Round the outside of a vibrating bowl runs a pan that catches rejected brackets. It is open at its upstream end; this part closes it. Radii are from the bowl's axis and heights above the bench.

- The pan's floor and outer wall both end square at 60°.
- Floor: 275 to 276.9 mm high.
- Bowl wall: outside radius 199 mm. Pan wall: outside radius 280 mm, 99 mm high, and free at this end, so it needs bracing.
- Another wall passes overhead, its lower edge at 364.5 mm; leave at least 10 mm to it.
- Brackets of 13 g, up to 40 mm long, fall and bounce in the pan.
- Everything shakes together at about 100 Hz.
- 120 are needed a year.

The opening is 81 mm wide, from the bowl wall to the outside of the pan wall. I cover the cut ends of floor and wall instead of fitting between them, so the plate needs no close fit and can be welded from outside.

It stands from the floor's underside at 275 up to 345 mm. That is 68 mm above the floor, well over a bracket's length, and ties the pan wall to the bowl over 70 of its 99 mm. Above it 19.5 mm stays free to the wall overhead.

A flat rectangle does all this. It is laser cut from 1.9 mm stainless 304, like the sheets it is welded to, and tumbled to take off the burrs.

The model, in FreeCAD:

```python
"""Pan end, drawn lying flat: x is the radius from the bowl's axis, y the height above the floor's underside (275 mm above the bench), z the thickness, towards the pan."""

import FreeCAD as App
import Part
from FreeCAD import Vector

SHEET = 1.9
WALL_IN = 197.1
WALL_R = WALL_IN + SHEET
PAN_R = 280
PAN_Z = 275
PAN_END_TOP = 345

result = Part.makeBox(PAN_R - WALL_R, PAN_END_TOP - PAN_Z, SHEET, Vector(WALL_R, 0, 0))
Part.show(result)
```
